We need the plate that joins a weight bench's rear leg to the cross tube beneath it. The customer makes this joint at home.

Datum: the plate's centre. Above stands a steel leg, 2 mm wall, whose level end covers 51 mm fore and aft and 75 mm across, centred. Below lies the flat top of a tube 75 mm wide that runs across the bench. Two M10 bolts come up through it, 55 mm to each side of the datum, and their locknuts (17 mm across flats) tighten on your plate.

The leg presses down with up to 2,930 N. A person kneeling on the bench's edge adds a sideways moment of 120 N·m. The leg is washed before it is coated, and water must be able to run out of its lower end. Yearly need: 20,000.

I size this plate for the sideways moment; how it spreads the downward load needs a test. Tipping about the leg's far wall, 92.5 mm from the loaded bolt, 120 N·m pulls 1,300 N. That bolt stands 17.5 mm outside the leg's near wall, so the plate bends with 22.7 N·m. At 70 x 4 mm the modulus is 187 mm³ and the stress about 120 MPa, which suits mild steel S235.

The 70 mm width stays inside the tube's 75 and leaves more than 9 mm in front of and behind the leg for a weld. The 140 mm length puts 9.5 mm of metal between each bolt hole and the plate's end. The bolt holes are 11 mm, normal clearance for M10. An 8 mm hole in the middle drains the leg.

At 20,000 a year a compound die pays: it pierces the three holes and blanks the outline in one stroke. The corners are rounded at 5 mm.

The model, in CadQuery:

```python
"""Flange. The origin is in the middle of its underside; the leg stands on the upper face, toward +z."""

import cadquery as cq

FLANGE_L, FLANGE_W, FLANGE_T, FLANGE_R = 140, 70, 4, 5
BOLT_PITCH, BOLT_HOLE = 110, 11  # ISO 273 clearance for M10
DRAIN_D = 8  # lets the wash before coating out of the leg
BOLT_Y = (-BOLT_PITCH / 2, BOLT_PITCH / 2)

flange = (
    cq.Workplane("XY")
    .box(FLANGE_W, FLANGE_L, FLANGE_T, centered=(True, True, False))
    .edges("|Z")
    .fillet(FLANGE_R)
    .faces(">Z")
    .workplane(origin=(0, 0, FLANGE_T))
    .pushPoints([(0, y) for y in BOLT_Y])
    .hole(BOLT_HOLE)
    .faces(">Z")
    .workplane(origin=(0, 0, FLANGE_T))
    .hole(DRAIN_D)
)

result = flange
```
